**Background.** A robot's cables end in a sheet-steel box at the back of its base. The box begins as a folded wrap that is open at the top, the bottom and the front. This part closes the top, and again the bottom.

**Requirements**
- The wrap is 3 mm DC01, 400 mm wide and 150 mm deep outside, and 176 mm high. Inside bend radius: 3 mm.
- At the front, both sides turn inward as lips that reach 22 mm from the outside faces.
- A foam strip, 6 mm wide, is glued round the front mouth. It needs a level edge all the way round.
- The lid's skirt passes 1.5 mm above and below the wrap's edges. Nothing may stand in its way.
- The joint must keep out dust and splashes for good; it is never opened.
- The box is coated when complete.
- 2,000 a year.

The lid's skirt leaves only 1.5 mm, so a plate laid on top of the wrap is ruled out. The end goes inside the wrap, level with its edge.

Its outline therefore follows the wrap's inside, 0.3 mm clear of it: 393.4 mm wide, starting 0.3 mm from the back wall's inner face, with 3 mm corners to match the bends. At the front it steps in to 355.4 mm, passes between the lips and ends level with their outer faces. The foam strip then meets one plane all round. Over the end it rests on a 3 mm edge, half its width, which is the price of a plain flat plate.

A blank without clearance would fill the wrap's 394 mm width, the 144 mm between back wall and lips, and the 356 mm between the lips. A folded wrap varies by a few tenths, so some blanks would jam. Every edge but the front one therefore stands back by 0.3 mm, which gives 393.4, 143.4 and 355.4 mm. The blank is tacked with its front edge held level with the lips, and the weld bridges the gap.

A seam weld makes the joint tight for good. Its bead must stay under 1 mm high on the outside, to pass the lid's skirt, and is ground flush at the front, where it crosses the foam's plane beside each lip. The same 3 mm DC01 as the wrap welds evenly to it, without burning through a thinner edge.

The part is a laser-cut blank with no bends or holes. It is symmetrical, so one blank serves top and bottom. Coating waits until after welding.

The part in CadQuery (millimetres):

```python
"""Box end."""

import cadquery as cq

BOX_WIDE = 400
BOX_DEEP = 150
BOX_SHEET = 3
BOX_LIP = 22
END_GAP = 0.3  # to the folded wrap, which varies by a few tenths; the weld bridges it
END_IN = BOX_SHEET + END_GAP

BOX_END = [
    (side * (BOX_WIDE / 2 - y), z) for side in (1, -1)
    for y, z in [(END_IN, END_IN), (END_IN, BOX_DEEP - END_IN), (BOX_LIP + END_GAP, BOX_DEEP - END_IN), (BOX_LIP + END_GAP, BOX_DEEP)][::side]
]


def make_box_end():  # seam-welded into the box above and below
    return (
        cq.Workplane("XY")
        .polyline(BOX_END).close()
        .extrude(BOX_SHEET)
        .faces("<X or >X").edges("|Z").fillet(BOX_SHEET)
    )


result = make_box_end()
```
